A sliding crosshead of 42CrMo4 steel runs on two size 15 profile rails, with one guide block under it on each rail. An off-centre load tries to yaw it, so each rail gets a second block, and this arm ties that block to the crosshead.

Measure along the rail from the crosshead's inner face, where the arm starts, and across from the rail's centre line; height zero is the block's top. The second block is 34 wide and 61.4 long, with its middle at 87. It takes four M4 screws from above on 26 x 26, with threads 4.5 deep. The first block's middle lies 19 behind the face.

Should the rails take all the yaw, the block pushes sideways with 6.7 kN, either way.

Beside the arm, a ball nut's flange reaches to 27 from the centre line. At the end of travel a motor stands 130 from the face, and a shaft crosses above at height 25. Make 1,200 a year.

The arm is a stub cantilever, bent sideways by the block: 6.7 kN at 87 mm gives 583 N m at the root. I want width rather than height, and the nut flange allows 27 mm to one side. A 45 mm wide bar stays 4.5 mm clear of it. Counting only the 16.5 mm above the block, 583,000/(16.5 x 45²/6) = 105 MPa, so S355 is enough, and it is welded to the crosshead. The crosshead's 42CrMo4 hardens and cracks beside a cold weld, so both pieces are preheated to about 250 °C and cool slowly under a blanket.

The blank is sawn from 45 x 20 flat bar, 108 mm long. That covers all four screws and stays 22 mm from the motor. Welding pulls it out of line, so the block's seat is milled and drilled afterwards, level with the crosshead's own seats.

The seat is a groove 3.5 mm deep and 34.6 wide. Its flanks carry the side load once the 0.3 mm gaps are filled, so the small screws only clamp. With 16.5 mm of grip, M4 x 20 screws enter the block by 3.5 mm and can't bottom.

The model, in FreeCAD:

```python
"""Outrigger. Welded to the crosshead's inner face, it carries the second guide block, so that the rails take the yaw of an off-centre load.
The crosshead's face lies on z = 0, the rail's centre line on x = 0 and the block's top on y = 0; y is up."""

import FreeCAD as App
import Part
from FreeCAD import Vector

GUIDE_FIT = 0.6
RUNNER_W = 34
RUNNER_PITCH = 26
RUNNER_AT = (-19, 87)
RUNNER_GRIP = 16.5
OUTRIGGER_W = 45
OUTRIGGER_T = 20
OUTRIGGER_L = 108


def corners_of(width, length, x=0, y=0):
    return [(x + i * width / 2, y + j * length / 2) for i, j in ((-1, -1), (1, -1), (1, 1), (-1, 1))]


part = Part.makeBox(OUTRIGGER_W, OUTRIGGER_T, OUTRIGGER_L, Vector(-OUTRIGGER_W / 2, RUNNER_GRIP - OUTRIGGER_T, 0))

groove_w = RUNNER_W + GUIDE_FIT
part = part.cut(Part.makeBox(groove_w, OUTRIGGER_T, OUTRIGGER_L, Vector(-groove_w / 2, -OUTRIGGER_T, 0)))

holes = [
    Part.makeCylinder(4.5 / 2, RUNNER_GRIP, Vector(x, RUNNER_GRIP, z), Vector(0, -1, 0))
    for x, z in corners_of(RUNNER_PITCH, RUNNER_PITCH, 0, RUNNER_AT[1])
]
part = part.cut(holes)

result = part.removeSplitter()
Part.show(result)
```
